Please design the wheel that carries a tracked machine on its rubber belt.

From the wheel's middle plane: two 20 x 47 x 14 bearings have their inner faces at ±33 mm, with a 26 mm axle collar between them. Outside each sits a 28 x 47 x 7 lip seal, flush with the wheel's face. Side plates stand at ±60. The belt's running surface is 46 mm from the axle's centre. Two rows of guide horns stand 20 mm up from it; at their roots they reach from 15 to 29 mm either side of the middle, and the wheel has to keep the belt from wandering off. The nearest steel is 61 mm from the axle.

On a stone, one wheel can take 7.4 kN. It turns at about 120 rpm in mud and grit. 1,200 a year.

At 1,200 a year a pattern pays, and a cored sand casting saves boring out and turning away a solid bar. Ductile iron takes knocks from stones that grey iron might not.

The wheel is 92 mm across, with a groove between two treads that straddles both rows of horns. The groove is 66 mm wide at the treads, 4 mm clear of the horns on each side, so its flanks guide the belt. The 42 mm waist stays 5 mm clear of the horns' tips.

Each tread is 19 mm wide and centred 42.5 mm out, almost over its bearing at 40. The waist is therefore hardly bent, and a wall of 5 mm round the 32 mm bore is enough.

Bearing and seal share one 47 mm seat, turned slightly tight because the outer ring turns under the load. The wheel is 112 mm wide, and its ends fall away from the side plates to throw dirt out.

CAD program (CadQuery, mm):

```python
"""Roller."""

import cadquery as cq

ROLLER_D, ROLLER_W, ROLLER_TREAD, ROLLER_WAIST, ROLLER_GROOVE = 92, 112, 104, 42, (27, 33)  # 15 clear of the nearest steel, the waist 5 clear of the horns
ROLLER_BEARING = (20, 47, 14)
DRIVE_BEARING = (35, 72, 17)
TIGHT_SEAT = -0.02
SLIDING_SEAT = 0.02
ROLLER_COLLAR = 33
WHEEL_PLAY = 0.15
ROLLER_BORE = 32


def both_ways(points):
    """A profile's upper half, completed about z = 0."""
    return [*points, *((r, -z) for r, z in reversed(points))]


def seat_radius(bearing):
    return (bearing[1] + (SLIDING_SEAT if bearing == DRIVE_BEARING else TIGHT_SEAT)) / 2


def wheel_bore(bearing, collar, width, through):
    """From the middle outward: shoulder, one seat for bearing and seal, lead-in."""
    r, floor = seat_radius(bearing), collar - WHEEL_PLAY
    return [(through / 2, floor), (r, floor), (r, width / 2 - 0.8), (r + 0.8, width / 2)]


ROLLER_EDGE = 1.5


def roller_end():
    """From the hub's face to the tread; it falls away from the side plate, so that dirt is thrown out."""
    r, z = ROLLER_D / 2, ROLLER_TREAD / 2
    return [(ROLLER_BEARING[1] / 2 + 6, ROLLER_W / 2), (r - ROLLER_EDGE, z + ROLLER_EDGE), (r, z)]


half = [*wheel_bore(ROLLER_BEARING, ROLLER_COLLAR, ROLLER_W, ROLLER_BORE), *roller_end(), (ROLLER_D / 2, ROLLER_GROOVE[1]), (ROLLER_WAIST / 2, ROLLER_GROOVE[0])]

result = (
    cq.Workplane("XZ")
    .polyline(both_ways(half))
    .close()
    .revolve(360, (0, 0, 0), (0, 1, 0))
    .edges("%CIRCLE")
    .edges(cq.selectors.RadiusNthSelector(1))  # both ends of the waist
    .fillet(4)
)
```
